Behind each shoulder of a wearable arm support, two plastic links meet in an upright hinge. The pin through it is to be designed.

- Five interleaved fingers, each about 10 mm high, make a stack of 50 mm. The three fixed ones have 6 mm holes; the two moving ones have lined bushes of 6 mm bore and 10 mm length.
- The upper mouth is countersunk at 90° to 9 mm across. Nothing may stand above it.
- The lower end is open, with room for 4 mm of projection, 14 mm across.
- Worst load: a blow that tilts the moving link with 41 N m. Its two fingers are 20 mm apart between middles.
- The hinge swings through 90° all day, near sweat and dust, without lubrication.
- It must come out for service.
- Quantity: 2,000 a year.

The blow puts 41 N m / 20 mm = 2,050 N on each moving finger. Taken as a point load between neighbours 20 mm apart, that bends the pin with 10.3 N m, or about 490 MPa in a 6 mm section. Soft stainless steel would yield, so I choose 420, hardened to 50 HRC. It also resists sweat and gives the lined bushes a hard, smooth partner.

The pin is turned, hardened, and ground to 5.98 mm over its working length, so that it slips through the fingers and turns freely in the bushes.

A 90° head, 8 mm across, sinks into the countersink, and its face lies 0.3 mm below the mouth when it is seated. A rim 0.2 mm high spares it a sharp edge. At the other end a groove, 5 mm at its floor and 0.75 mm wide, takes a standard clip. It begins 50.1 mm below the mouth, which with a clip 0.7 mm thick leaves 0.15 mm of play on the stack. A flush head could therefore rise 0.15 mm above the mouth, where nothing may stand; this one stays 0.15 mm below it even then. The tip ends 52.3 mm below the mouth with a small chamfer for threading in.

The model, in OpenSCAD:

```openscad
// Hinge pin.

$fn = 96;

LINK_H = 50;
PIN_D = 6;
PIN_HEAD = 9;

// From the countersink's mouth at z = 0; the head lies deeper than the pin's play can lift it, and the groove takes a DIN 6799 clip 5.
module hinge_pin_profile() {
    r = PIN_D / 2 - 0.01;
    head = PIN_HEAD / 2;
    groove = -LINK_H - 0.1;

    polygon([
        [0, groove - 2.2],
        [r - 0.4, groove - 2.2],
        [r, groove - 1.8],
        [r, groove - 0.75],
        [2.5, groove - 0.75],
        [2.5, groove],
        [r, groove],
        [r, r - head],
        [head - 0.5, -0.5],
        [head - 0.5, -0.3],
        [0, -0.3]
    ]);
}

rotate_extrude()
    hinge_pin_profile();
```
